One small air piston has to move two slides in opposite directions, through this lever. It swings on a fixed 3 mm pin, 21 degrees one way and 4 the other.

From the pin's axis: the slides run 7 mm in front and 7 mm behind, each with a notch 9.04 mm wide. The piston's axis is 19 mm in front. The piston is 9.65 mm across and has a groove 7.04 mm wide, with a 3 mm core, which the lever must engage. Slides and piston all move at right angles to the line that joins these points. The lever goes in from behind, through an opening 13 mm wide and 3.2 mm high.

The piston pushes with up to 78 N. The slides need more force than that between them, and 2.5 mm of travel each for about 5.5 mm of the piston's. Six a year, greased for life.

The travels ask for a ratio of 2.2. With the slides 7 mm from the pin, the toe in the piston's groove sits at 15.5 mm. Each slide then gets 78 × 15.5/14 = 86 N.

Toe and lobes are round, 7 and 9 mm across, so they roll in their slots as the lever swings. The toe ends at 16.9 mm, 0.6 mm short of the piston's core. At the full 21 degrees it bears at most 0.3 mm inside the piston's rim, which is the price of this short lever.

A lobe 3 mm thick presses on its notch with about 480 MPa of line contact, so the steel is 42CrMo4, bought hardened and tempered and milled as it is. The bar is 5.4 mm wide at the 3.03 mm pin hole. There, 86 N × 7 mm on 12 mm³ gives 50 MPa. Thickness is 3 mm, for 0.1 mm of play above and below.

CAD program (build123d, mm):

```python
"""Lever."""

import math
from build123d import *

POINT = 0.3  # height of a 118 degree drill point, in diameters
SMALL_LEAD = 0.3
DOWEL_D = 3
UP = (0, 0, 1)
LEVER_ARM = 7
LEVER_T = 3
LEVER_W = 5.4
LEVER_R = 2
LEVER_TAIL = 3
LOBE_D = 9
LOBE_FLANK = 35
TOE_ARM = 15.5
TOE_D = 7
TOE_FLANK = 22
TOE_END = 1.4
PIVOT_PLAY = 0.03


def facing(points, normal):
    """Places on a face, with z out of the metal."""
    return Locations(*(Plane(p, z_dir=normal).location for p in points))


def hole(d, depth, lead=0.0, point=False):
    """A hole of full diameter to depth, with a lead-in and the drill's point."""
    below = (Align.CENTER, Align.CENTER, Align.MAX)
    Hole(d / 2, depth)
    if lead:
        Cone(d / 2, d / 2 + lead, lead, align=below, mode=Mode.SUBTRACT)
    if point:
        with Locations((0, 0, -depth)):
            Cone(0, d / 2, POINT * d, align=below, mode=Mode.SUBTRACT)


def outline(corners, plane=Plane.XY):
    """A sketch through corners (u, v) or (u, v, radius)."""
    with BuildSketch() as shape:
        Polygon(*(c[:2] for c in corners), align=None)
        for u, v, radius in (c for c in corners if len(c) == 3):
            fillet(shape.vertices().sort_by_distance((u, v, 0))[0], radius)
    face = shape.sketch.face()
    return plane * (face if face.normal_at().Z > 0 else -face)


def mirrored(corners):
    return [(-c[0], *c[1:]) for c in reversed(corners)]


def lobe(y, d, flank, front=None, back=None):
    """The right-hand corners of a round lobe whose flanks run into the lever's bar, or end so far in front of or behind its centre."""
    slope, peak = math.tan(math.radians(flank)), d / 2 / math.cos(math.radians(flank))
    ends = [(peak - end * slope, y + k * end) if end else (LEVER_W / 2, y + k * (peak - LEVER_W / 2) / slope, LEVER_R) for k, end in ((-1, front), (1, back))]
    return [ends[0], (peak, y, d / 2), ends[1]]


LEVER_HALF = [*lobe(-TOE_ARM, TOE_D, TOE_FLANK, front=TOE_END), *lobe(-LEVER_ARM, LOBE_D, LOBE_FLANK), *lobe(LEVER_ARM, LOBE_D, LOBE_FLANK, back=LEVER_TAIL)]
LEVER_OUTLINE, LEVER_BORE = LEVER_HALF + mirrored(LEVER_HALF), DOWEL_D + PIVOT_PLAY

# The piston swings it by its toe, and it moves the two carriers against each other; of steel that is sold hardened and tempered
with BuildPart() as lever:
    extrude(outline(LEVER_OUTLINE), LEVER_T)
    with facing([(0, 0, LEVER_T)], UP):
        hole(LEVER_BORE, LEVER_T, SMALL_LEAD)

result = lever.part
```
